- Covers the lower end of a tripod leg on a cymbal stand, and stands on the floor.
- The leg is a coated steel bar, 15.9 mm wide and 3.42 mm thick, standing on edge with a full round end. Datum: the centre of that round.
- In use the leg slopes 42 degrees from the floor.
- When the tripod is folded, another part touches the leg's floor-side edge 39 mm up from the datum; the foot must end short of it.
- Load: 80 N down, with small sideways pulls as the cymbal is played.
- It must grip wooden floors without scratching them, and stay on when the stand is dragged.
- 60,000 a year, three to a stand.

Grip, a soft face and a hold on the bar without fasteners all point to moulded rubber.

The toe is a 17 mm radius about the centre of the leg's end. Being round, it meets the floor equally well if the leg's angle varies a little, and it leaves more than 9 mm of rubber beyond the steel. The foot is 20 mm thick, with its outer edges rounded to 3 mm.

A sleeve runs 35 mm up the leg, 4 mm short of the part that the folded leg touches. Its slot is 15.5 x 3.02 mm, 0.4 mm under the bar both ways, so the rubber stretches and holds by friction. A flat side core forms the slot. A heel 3 mm high stands out on the floor side near the mouth.

CAD program (OpenSCAD, mm):

```openscad
// Foot. Round toe about the leg's end, and a heel on the floor side.

$fn = 96;

SQUEEZE = 0.4;  // the slot is so much smaller than the bar, in width and in thickness
BAR_W = 15.9;
LEG_T = 3.42;
TOE_R = 17;
FOOT_L = 35;
FOOT_T = 20;
HEEL_L = 18;
HEEL_H = 3;

// Half of the foot's cross-section, rounded on its outer side
module section(w) {
    intersection() {
        offset(r = HEEL_H) offset(delta = -HEEL_H)
            square([2 * w, FOOT_T], center = true);
        translate([0, -FOOT_T / 2]) square([w, FOOT_T]);
    }
}

// Straight piece along -y, with its rounded side at x = w
module side(w, l) {
    rotate([90, 0, 0]) linear_extrude(height = l) section(w);
}

module toe() {
    hull() {
        rotate_extrude() section(TOE_R);
        for (m = [0, 1])
            mirror([0, m, 0]) rotate(-90) side(TOE_R, FOOT_L);
    }
}

// The floor side and the 45 degree slope meet in a mitre
module heel() {
    intersection() {
        rotate(-90) side(TOE_R + HEEL_H, FOOT_L);
        translate([HEEL_L - FOOT_L, -TOE_R, 0])
            rotate(-45)
                translate([-FOOT_L, FOOT_L, 0])
                    side(FOOT_L, 2 * FOOT_L);
    }
}

module foot() {
    toe();
    heel();
}

module mouth() {
    linear_extrude(height = LEG_T - SQUEEZE, center = true)
        hull()
            for (x = [-FOOT_L, 0])
                translate([x, 0]) circle(d = BAR_W - SQUEEZE);
}

difference() {
    foot();
    mouth();
}
```
